A stop bridge is clamped by hand anywhere along an actuator's tube. Two pieces, one on each side, must grip the tube when the bridge's screws are tightened.

Right-hand side, in mm from the tube's mid-plane and base: under the tube's overhang a hardened rail faces down and outward at 45°, the middle of its 1.6 wide flat at x = 18.6, z = 33.5. The tube's top edge is at x = 20.75, z = 38. A level rail below reaches z = 25.8 and must not be touched. The bridge is 20 long. Its underside slopes at 30°, from x = 29.5, z = 34 up to x = 22.6, z = 38. Two M4 screws come down through it at x = 24.5, 10 apart, their tips at z = 29.5, each pulling with 5 kN.

A table stop hits the bridge with up to 1.3 kN along the tube. The piece shouldn't tip as it tightens. 8,000 a year.

The section is the same all along, so I extrude it in 6061, cut 20 mm slices to match the bridge, and tap two M4 holes in each.

The nose lies flat under the 45° rail, and the heel under the bridge's 30° slope. Pulled up by the screws, the piece wedges between them. Without friction, 10 kN of screw force gives about 5.2 kN on the rail and 7.3 kN on the slope. On the rail's flat that is 162 MPa, which 6061-T6 takes.

To stop it tipping, both pushes should meet on the screws' line. So the heel bears only outboard of x = 26.8, and inboard of that the top is relieved by 0.3 mm. The two lines of force then cross the screw axis within 1 mm of each other.

The foot is at z = 29.8, 4 mm above the level rail. The thread is nearly 7 mm long, 1.7 times its diameter. I estimate that a pair slips at 1.5 kN when greasy; this needs a test.

The part in CadQuery (millimetres):

```python
"""Wedge clamp."""

import math
import cadquery as cq

M4, M4_CHAMFER = 4, 0.3     # major diameter
TUBE_H = 38
TOP_W = 41.5
TILTED_RAIL, TILT = (18.6, 33.5), 45
BRIDGE_L = 20
BRIDGE_W = 60
BRIDGE_SCREWS = (49, 10)
RIB_TIP, RIB_SLOPE = (29.5, 34), 30     # so sloped, the pushes of rib and rail meet on the screws' line and a wedge can't tip
WEDGE_FOOT, WEDGE_HEEL, WEDGE_RELIEF = 29.8, 26.8, 0.3


def slant(up):
    """x and z of a point measured from the middle of the tilted rail's face, up along the face."""
    return TILTED_RAIL[0] + up * math.cos(math.radians(TILT)), TILTED_RAIL[1] + up * math.sin(math.radians(TILT))


def under_rail(x):
    """The point at x on the plane of the tilted rail's face."""
    return x, TILTED_RAIL[1] + (x - TILTED_RAIL[0]) * math.tan(math.radians(TILT))


def under_rib(x, off=0):
    """The point at x on the slope of a bridge's rib, or off below it."""
    return x, RIB_TIP[1] + (RIB_TIP[0] - x) * math.tan(math.radians(RIB_SLOPE)) - off


RIB_ROOT = RIB_TIP[0] - (TUBE_H - RIB_TIP[1]) / math.tan(math.radians(RIB_SLOPE))


def wedge_section():
    """Its nose lies under the tilted rail, and its heel under the bridge's rib; inboard of the heel it stands clear.

    Corners are (x, z), or (x, z, radius) where they are rounded."""
    half, inner, top = BRIDGE_W / 2, TOP_W / 2 + 0.5, TUBE_H - 0.7
    nose, ridge = slant(-3.4), RIB_ROOT + (TUBE_H - top - WEDGE_RELIEF) / math.tan(math.radians(RIB_SLOPE))
    return [(nose[0] + nose[1] - WEDGE_FOOT, WEDGE_FOOT, 0.5), (half, WEDGE_FOOT, 0.5), (*under_rib(half), 0.4), under_rib(WEDGE_HEEL),
            under_rib(WEDGE_HEEL - 0.5, WEDGE_RELIEF), (ridge, top), (inner, top, 0.4), under_rail(inner), (*nose, 0.5)]


corners = wedge_section()
wedge = cq.Workplane("XZ").polyline([c[:2] for c in corners]).close().extrude(BRIDGE_L / 2, both=True)
for x, z, radius in [c for c in corners if len(c) > 2]:
    wedge = wedge.edges(cq.selectors.NearestToPointSelector((x, 0, z))).fillet(radius)

# wedge screws
result = (
    wedge.faces("<Z").workplane(origin=(BRIDGE_SCREWS[0] / 2, 0, WEDGE_FOOT))
    .pushPoints([(0, BRIDGE_SCREWS[1] / 2), (0, -BRIDGE_SCREWS[1] / 2)])
    .cskHole(M4, M4 + 2 * M4_CHAMFER, 90)
)
```
